We need the small pulley of a belt drive, 600 a year, two in each robot. Measure from the motor's flange. The motor's shaft has a shoulder at 10 mm and then a spline to 30 mm: module 0.6, 18 teeth, 12 mm across, 25° pressure angle. Its end has an M4 thread. The belt is a T5, 12 mm wide, running from 18 to 30 mm; it drives 37 teeth at 92 mm distance, and we want about 1.5:1 reduction. The peak is 3 N m, at up to 5,200 rpm.

The belt is already in place, slack, when the fitter pushes motor and pulley in from behind through a 54 mm opening, and he cannot reach the belt. The large pulley stops the belt from running forward; yours must stop it from running back. Everything must end within 40 mm of the flange.

The blind fitting decides the shape. In front the pulley tapers from 39 to 28 mm over 7 mm, with the grooves running out on the cone, so it finds its way into the slack belt. A rim there would catch it. Behind the teeth is a 30 mm seat, 1 mm long, for a pressed steel rim that keeps the belt from running back.

It has 25 teeth, which gives 37 / 25 = 1.48:1. The toothed part is 14 mm wide for a 12 mm belt. Toothed 6061 bar is sold ready grooved, so the shop only saws, turns and broaches it.

The splined socket is 20 mm long and bears at under 2 MPa at 3 N m, which aluminium takes easily. A relief beyond it gives the broach's chips room. A 3 mm web with a 4.5 mm hole lets an M4 screw pull the pulley against the shaft's shoulder, and a recess takes most of its head.

CAD program (CadQuery, mm):

```python
"""Motor pulley."""

import math
import cadquery as cq

PRESS = 0.03


def polar(r, angle):
    return r * math.cos(math.radians(angle)), r * math.sin(math.radians(angle))


def spaced(count, first=0):
    return [first + 360 * k / count for k in range(count)]


SHAFT_L = 30
MOTOR_COLLAR = 10
SPLINE_MODULE, SPLINE_COUNT, SPLINE_TIP_D, SPLINE_ANGLE = 0.6, 18, 12, 25
SPLINE_PLAY = 0.03
CHIP_ROOM = 2
T5_COUNT, T5_TIP_D = 25, 38.95
T5_GAP, T5_DEPTH, T5_FLANK = 2.96, 1.25, 25  # the groove for a T5 belt, DIN 7721, form SE
TEETH_FROM = 17
TEETH_W = 14
RIM_BORE = 30
PULLEY_NOSE = (14, 38)
RIM_SEAT_R = RIM_BORE / 2 + PRESS
HUB_END = SHAFT_L + CHIP_ROOM + 3
MOTOR_PULLEY = [
    (5.2, MOTOR_COLLAR + 0.3), (5.2 + 0.3, MOTOR_COLLAR), (12 - 0.5, MOTOR_COLLAR), (12, MOTOR_COLLAR + 0.5),
    (12, 16), (RIM_SEAT_R, 16), (RIM_SEAT_R, TEETH_FROM), (T5_TIP_D / 2, TEETH_FROM), (T5_TIP_D / 2, TEETH_FROM + TEETH_W),
    PULLEY_NOSE, (4, PULLEY_NOSE[1]), (4, HUB_END), (2.25, HUB_END), (2.25, 32), (6.3, 32), (6.3, 30), (5.2, 30),
]


def half_tooth(r):
    """Half the angle, in degrees, that an involute tooth takes at radius r."""
    angle, pitch_r = math.radians(SPLINE_ANGLE), SPLINE_MODULE * SPLINE_COUNT / 2
    root_d = SPLINE_TIP_D - 4.5 * SPLINE_MODULE
    shift = (root_d / SPLINE_MODULE - SPLINE_COUNT + 2.5) / 2
    thick = SPLINE_MODULE * (math.pi / 2 + 2 * shift * math.tan(angle))
    roll = math.acos(min(pitch_r * math.cos(angle) / r, 1))
    return math.degrees(thick / 2 / pitch_r + math.tan(angle) - angle - math.tan(roll) + roll)


def toothed():
    """The corners of the socket that takes the spline."""
    tip = SPLINE_TIP_D / 2
    root = tip - 2.25 * SPLINE_MODULE
    radii = (tip - 1.4 * SPLINE_MODULE, (root + tip) / 2, tip + 0.15)
    flank = [(r, half_tooth(r) + math.degrees(SPLINE_PLAY / 2 / r)) for r in radii]
    return [polar(r, middle + a) for middle in spaced(SPLINE_COUNT) for r, a in [*((r, -a) for r, a in flank), *flank[::-1]]]


def grooved():
    """The corners of a toothed pulley."""
    flank = [(T5_TIP_D / 2 - depth, T5_GAP / 2 - depth * math.tan(math.radians(T5_FLANK))) for depth in (0, T5_DEPTH)]
    return [
        polar(r, middle + side * math.degrees(math.asin(half / r)))
        for middle in spaced(T5_COUNT) for side in (-1, 1) for r, half in flank[::-side]
    ]


teeth = (
    cq.Workplane("XY", origin=(0, 0, TEETH_FROM))
    .circle(T5_TIP_D / 2 + 2)
    .polyline(grooved()).close()
    .extrude(PULLEY_NOSE[1] - TEETH_FROM)
)
socket = (
    cq.Workplane("XY", origin=(0, 0, MOTOR_COLLAR))
    .polyline(toothed()).close()
    .extrude(SHAFT_L - MOTOR_COLLAR)
)

result = (
    cq.Workplane("XZ")
    .polyline(MOTOR_PULLEY).close()
    .revolve(360, (0, 0, 0), (0, 1, 0))
    .cut(teeth)
    .cut(socket)
)
```
